When a window is cranked shut, the worm shaft pushes toward the room, and its steel collar must not grind into the zinc housing. This piece goes between them.
- Datum: the shaft's axis and the housing's flat thrust face.
- Shaft: 8.92 mm, running in the housing's 9 mm bore, with a 0.5 mm fillet where it meets the collar.
- Collar: 13 mm across, facing the housing 2 mm from its thrust face; the shaft has 0.15 mm of float.
- Pocket: half-round toward the roof, radius 9 mm; straight walls 9.1 mm each side of the axis run at least 3 mm past it toward the open side.
- The piece must not turn with the shaft.
- Thrust: about 660 N in daily use, 1,800 N when the sash is stuck.
- Greased, damp at times; 8,000 window cycles. 200,000 a year.

The collar slides on this plate under thrust, so I choose acetal, which runs well on steel and doesn't mind damp. It is injection moulded as a flat plate 2 mm thick throughout, gated on its straight edge, away from the running face.

The outline is a half circle of 8.85 mm radius that continues in straight sides to a flat edge, 7 mm from the axis. The straight sides meet the pocket's walls and stop it from turning; a plain disc would spin.

The hole is 9.2 mm, so the shaft runs in the housing's bore and not here. A 0.5 mm chamfer on the collar's side clears the shaft's fillet. That leaves a ring from 10.2 to 13 mm across, 51 mm², to carry the load: 13 MPa in daily use and 1,800/51 = 35 MPa against a stuck sash, below acetal's yield.

The model, in CadQuery:

```python
"""Bushing."""

import cadquery as cq

MODULE = 1.5
WORM_D = 14.0
BORE_D = 9.0
BUSH_T, BUSH_TOP = 2.0, 7.0
CREST_R = WORM_D / 2 + MODULE
WORM_ROOM = CREST_R + 0.5

# Thrust plate between the worm's collar and the housing
r = WORM_ROOM - 0.15
bore = BORE_D + 0.2
bushing = (
    cq.Workplane("XY")
    .moveTo(r, 0)
    .threePointArc((0, r), (-r, 0))
    .lineTo(-r, -BUSH_TOP)
    .lineTo(r, -BUSH_TOP)
    .close()
    .extrude(BUSH_T)
    .edges("|Z")
    .edges("<Y")
    .fillet(1.5)
    .faces(">Z")
    .workplane(origin=(0, 0, 0))
    .cskHole(bore, bore + 2 * 0.5, 90)
)

result = bushing
```
